This link joins a robot's front caster to the knee of its suspension. The datum is the caster's swivel axis, at the underside of its 44 mm housing. The housing is 55 mm high and has a vertical flat 18.5 mm from the axis, facing the knee. The knee's front edge is a vertical face square to the direction of travel, 25.4 mm wide, from 12 mm below the datum to 47 mm above; its middle lies 97 mm behind the axis and 51.6 mm inward. The caster wheel trails 48 mm from its axis and may point any way. At the suspension's stop it pushes up with an estimated 3 kN. Floors may be wet from cleaning. Twenty are needed a year.

The link is bent and twisted at once, because the wheel can stand to one side of it. A closed box resists both, so the arm is sawn from 25 × 45 mm tube with a 3 mm wall, the tall side upright, in weldable S235.

The worst lever is the 110 mm from knee to swivel axis plus the 48 mm trail. Then 3 kN × 0.158 m = 474 N m, and the tube sees about 120 MPa.

The caster end is cut square against the housing's flat. The other end is mitred at 28° to meet the knee's face, which makes the centreline 91.4 mm long. The slanted cut is 25 / cos 28° = 28.3 mm wide, so the tube overhangs the 25.4 mm knee by 1.5 mm on each side, and unbevelled edges would leave no ledge there for a fillet weld. The tube's top lies 46 mm above the datum, which leaves only 1 mm of the knee's face over it, and its underside lies only 1 mm above the housing's. The housing's flat is 2 × √(22² − 18.5²) = 23.8 mm wide, so the tube overhangs that too, by 0.6 mm on each side. Both ends are therefore bevelled 2.5 mm into the 3 mm wall, which leaves a 0.5 mm nose to melt into the root of the weld. The bevels run all round, because the right arm is the same piece turned over and its top edges are the left arm's bottom ones. Between its bevels the slanted end is 20 / cos 28° = 22.7 mm wide, which leaves 1.4 mm of the knee's face free on each side for the bead. At the knee, the upright beads are carried round onto its sides. Welding closes both ends, so a 10 mm hole in one side wall lets hot air out during welding and coating. It sits at mid-height, where bending stress is least, and can be plugged afterwards.

CAD program (CadQuery, mm):

```python
"""Front arm. The origin is the middle of the caster end, on the housing's flat: 18.5 mm from the swivel axis and 23.5 mm above the brief's datum.
x runs to the knee and z is up on the left arm; the right arm is the same piece turned over."""

import math
import cadquery as cq


def cos(a):
    return math.cos(math.radians(a))


def tan(a):
    return math.tan(math.radians(a))


FRONT_CASTER_Y = -355
HOUSING_FLAT = 18.5
ARM_TUBE = (25, 45)
ARM_WALL = 3
ARM_TURN = 28
KNEE_Y = -258
ARM_LENGTH = (KNEE_Y - FRONT_CASTER_Y) / cos(ARM_TURN) - HOUSING_FLAT
ARM_PLUG, PLUG_D = ARM_LENGTH - 20, 10  # vent for welding
WELD_BEVEL = 2.5  # into the wall, all round both ends, so that the piece can be turned over


def box_tube(size, wall, length):
    """A tube along x."""
    outside = cq.Workplane("YZ").rect(*size).extrude(length).edges("|X").fillet(wall + 1)
    inside = (
        cq.Workplane("YZ")
        .rect(size[0] - 2 * wall, size[1] - 2 * wall)
        .extrude(length)
        .edges("|X")
        .fillet(1)
    )
    return outside.cut(inside)


def waste(origin, normal):
    """The block that a saw cut through origin takes off, on the side of normal."""
    return cq.Workplane(cq.Plane(origin=origin, normal=normal)).rect(200, 200).extrude(60)


result = box_tube(ARM_TUBE, ARM_WALL, ARM_LENGTH + 30)
result = result.cut(waste((ARM_LENGTH, 0, 0), (1, -tan(ARM_TURN), 0)))

for x, mitre, out in ((0, 0, -1), (ARM_LENGTH, ARM_TURN, 1)):
    for a, b in ((1, 0), (-1, 0), (0, 1), (0, -1)):  # each bevel leans equally to the end and to one side of the tube
        y, z = a * (ARM_TUBE[0] / 2 - WELD_BEVEL), b * (ARM_TUBE[1] / 2 - WELD_BEVEL)
        result = result.cut(
            waste(
                (x + y * tan(mitre), y, z),
                (out * cos(mitre), a - out * cos(mitre) * tan(mitre), b),
            )
        )

plug_hole = (
    cq.Workplane("XZ", origin=(ARM_PLUG, ARM_TUBE[0] / 2, 0))
    .circle(PLUG_D / 2)
    .extrude(ARM_WALL + 1)
)
result = result.cut(plug_hole)
```
